Needed: 20,000 covers a year for the point where the power lead enters a servo motor. The cover seals the entry and holds the lead against pull, push and twist, under coolant splash. Datum: middle of its footprint on the motor's flat top; x across, y rearward, z up; mm.

- Flat seat: y -15.5 to 15, blind M2.5 threads at x ±13, y -3.5.
- Lead: 7 across, leaving forward at z 5.1. On it sit a rubber block, 10.2 wide, from y -12.8 to -8.8, and a crimped hexagon ferrule, 8.5 across flats and 5 long, centred at y -4.7.
- The block is one with a rubber sheet 1.5 thick under the cover, to be squeezed by a fifth.
- Wires, three of them live at 220 V, loop up to z 9.6 over an opening, 14 x 6, at y 9 and an earth screw at x 11, y 9.

Room: 40 wide, 15 high.

Sealing and strain relief go into one moulding in PA6-GF30 of a V0 grade, which is tough enough for a jerked cable and stops burning by itself if a live wire lights it. It measures 36 x 30 and 12.3 high, with bevelled sides and walls of 2.2, so the wires have 10.1 of height.

The underside has a recess 1.2 deep for the 1.5 sheet. A rim 0.9 wide and collars round the two screws touch the metal and stop the squeeze at a fifth, however hard the screws are pulled.

The lead leaves under an arch 7.2 wide. Behind it a 9.9 pocket grips the 10.2 rubber block. Next comes the ferrule's pocket, 8.6 x 5.1: its end ribs take pull and push, and its sides hold the flats against twist. No load reaches the wires.

The screws sit in notches open to the sides, 6.2 above the seat, which keeps them short. All of it opens downward or upward, with draft on all but the shallow recess for the sheet, so the mould needs no slide.

The model, in FreeCAD:

```python
"""Power cover."""

import math
import FreeCAD as App
import Part
from FreeCAD import Vector

M25_CLEAR = 2.9
DRAFT = 2
MOULD_DRAFT = 1
COVER_WALL, COVER_EDGE_R = 2.2, 0.5
GASKET_ROOM = 1.2
COVER_RIM = 0.9
POWER_COLLAR_D, LEAD_PLAY = 4.8, 0.2
POWER_COVER = (36, 30, 12.3, 6.2, 30.6)
POWER_SCREWS, POWER_NOTCH_W = [(-13, -3.5), (13, -3.5)], 5.8
POWER_LEAD_D, POWER_LEAD_Z, GROMMET_GRIP = 7, 5.1, 0.3
GROMMET_W, GROMMET_L, GROMMET_RIB = 10.2, 4, 1.5
FERRULE_AF = 8.5
FERRULE_L = 5
FERRULE_PLAY = 0.1
ANCHOR_L = GROMMET_L + 2 * GROMMET_RIB + FERRULE_L + 2 * FERRULE_PLAY
FERRULE_Y = COVER_WALL - POWER_COVER[1] / 2 + GROMMET_L + GROMMET_RIB + FERRULE_PLAY + FERRULE_L / 2  # its middle, under the power cover


def slope(angle):
    return math.tan(math.radians(angle))


def rectangle(w, length, y, z):
    """A rectangle's wire, its middle at (0, y, z)."""
    corners = [(-w / 2, -length / 2), (w / 2, -length / 2), (w / 2, length / 2), (-w / 2, length / 2)]
    points = [Vector(px, y + py, z) for px, py in corners]
    return Part.makePolygon(points + points[:1])


def join_arcs(arcs):
    """A closed wire of arcs with straight lines between them."""
    edges = []
    for arc, following in zip(arcs, arcs[1:] + arcs[:1]):
        edges += [arc, Part.makeLine(arc.Vertexes[-1].Point, following.Vertexes[0].Point)]
    return Part.Wire(edges)


def rounded_rectangle(w, length, r, y, z):
    """A rounded rectangle's wire, its middle at (0, y, z)."""
    dx, dy = w / 2 - r, length / 2 - r
    corners = [(dx, -dy, -90), (dx, dy, 0), (-dx, dy, 90), (-dx, -dy, 180)]
    return join_arcs([Part.makeCircle(r, Vector(px, y + py, z), Vector(0, 0, 1), a, a + 90) for px, py, a in corners])


def slot(separation, width, x, y, z):
    """A slot's wire along x, its middle at (x, y, z)."""
    return join_arcs([
        Part.makeCircle(width / 2, Vector(x + separation / 2, y, z), Vector(0, 0, 1), -90, 90),
        Part.makeCircle(width / 2, Vector(x - separation / 2, y, z), Vector(0, 0, 1), 90, 270),
    ])


def loft(bottom, top):
    return Part.makeLoft([bottom, top], True, True)


def cover_body(size, wall=0.0):
    """A cover's outside; with a wall, the room in it."""
    w, length, h, upright, top = size
    lean = slope(MOULD_DRAFT)
    side = [(w / 2 - wall, 0), (w / 2 - wall - upright * lean, upright - wall / 4), (top / 2 - wall * 0.7, h - wall)]
    points = [Vector(x, -length, z) for x, z in side + [(-x, z) for x, z in side[::-1]]]
    body = Part.Face(Part.makePolygon(points + points[:1])).extrude(Vector(0, 2 * length, 0))
    ends = loft(
        rectangle(2 * w, length - 2 * wall, 0, 0),
        rectangle(2 * w - 2 * h * lean, length - 2 * wall - 2 * h * lean, 0, h),
    )
    body = body.common(ends).removeSplitter().Solids[0]
    return body.makeFillet(COVER_EDGE_R, [e for e in body.Edges if e.CenterOfMass.z > 0.01])


def gasket_shape(size, screws, collar, play=0.0):
    """The room between a cover's rim and the collars round its screws."""
    shape = Part.Face(rounded_rectangle(size[0] - 2 * (COVER_RIM + play), size[1] - 2 * (COVER_RIM + play), COVER_EDGE_R, 0, 0))
    gasket = shape.extrude(Vector(0, 0, GASKET_ROOM))
    for x, y in screws:
        gasket = gasket.cut(Part.makeCylinder(collar / 2 + play, GASKET_ROOM, Vector(x, y, 0)))
    return gasket


def arch(width, y, bottom=0.0):
    """An arch round the power lead, open downward, on a plane across the lead."""
    spread = (POWER_LEAD_Z - bottom) * slope(DRAFT)
    left, right = Vector(-width / 2, y, POWER_LEAD_Z), Vector(width / 2, y, POWER_LEAD_Z)
    arc = Part.Arc(left, Vector(0, y, POWER_LEAD_Z + width / 2), right).toShape()
    legs = Part.makePolygon([right, Vector(width / 2 + spread, y, bottom), Vector(-width / 2 - spread, y, bottom), left])
    return Part.Face(Part.Wire([arc] + legs.Edges))


def power_notches():
    """The middles of the slots that open the screws' seats to the sides."""
    return [(x + math.copysign(POWER_NOTCH_W / 2, x), y) for x, y in POWER_SCREWS]


w, length, h, upright, _ = POWER_COVER
front = COVER_WALL - length / 2
spread = h * slope(MOULD_DRAFT)

room = cover_body(POWER_COVER, COVER_WALL)
# screw bosses, and the saddle for grommet and ferrule
for x, y in power_notches():
    room = room.cut(loft(
        slot(POWER_NOTCH_W, POWER_NOTCH_W + 2.4, x, y, 0),
        slot(POWER_NOTCH_W, POWER_NOTCH_W + 2.4 + 2 * spread, x, y, h),
    ))
saddle_w = GROMMET_W + 2 * GROMMET_RIB + 0.4
room = room.cut(loft(
    rounded_rectangle(saddle_w, 2 * ANCHOR_L, 1, front, 0),
    rounded_rectangle(saddle_w + 2 * spread, 2 * ANCHOR_L + 2 * spread, 1 + spread, front, h),
))

pocket = arch(GROMMET_W - GROMMET_GRIP, front).extrude(Vector(0, GROMMET_L, 0))
pocket = pocket.common(loft(
    rectangle(w, GROMMET_L, front + GROMMET_L / 2, 0),
    rectangle(w - 2 * spread, GROMMET_L - 2 * spread, front + GROMMET_L / 2, h),
))

cover = cover_body(POWER_COVER)
cover = cover.cut(room).cut(pocket)
cover = cover.cut(gasket_shape(POWER_COVER, POWER_SCREWS, POWER_COLLAR_D))
cover = cover.cut(arch(POWER_LEAD_D + LEAD_PLAY, -length / 2).extrude(Vector(0, 2 * length / 3, 0)))
# the ferrule's pocket: its two ribs take a pull and a push on the lead, its sides hold the flats against a twist
ferrule_top = POWER_LEAD_Z + FERRULE_AF / 2 / math.cos(math.radians(30)) + FERRULE_PLAY
ferrule_spread = h * slope(MOULD_DRAFT / 2)
cover = cover.cut(loft(
    rectangle(FERRULE_AF + FERRULE_PLAY + 2 * ferrule_spread, FERRULE_L + FERRULE_PLAY + 2 * ferrule_spread, FERRULE_Y, ferrule_top - h),
    rectangle(FERRULE_AF + FERRULE_PLAY, FERRULE_L + FERRULE_PLAY, FERRULE_Y, ferrule_top),
))
for x, y in power_notches():
    cover = cover.cut(loft(
        slot(POWER_NOTCH_W, POWER_NOTCH_W, x, y, upright),
        slot(POWER_NOTCH_W, POWER_NOTCH_W + 2 * spread, x, y, upright + h),
    ))
screw_r = M25_CLEAR / 2 + 0.1
for x, y in POWER_SCREWS:
    cover = cover.cut(Part.makeCone(screw_r, screw_r - upright * slope(MOULD_DRAFT), upright, Vector(x, y, 0)))

result = cover.removeSplitter()
Part.show(result)
```
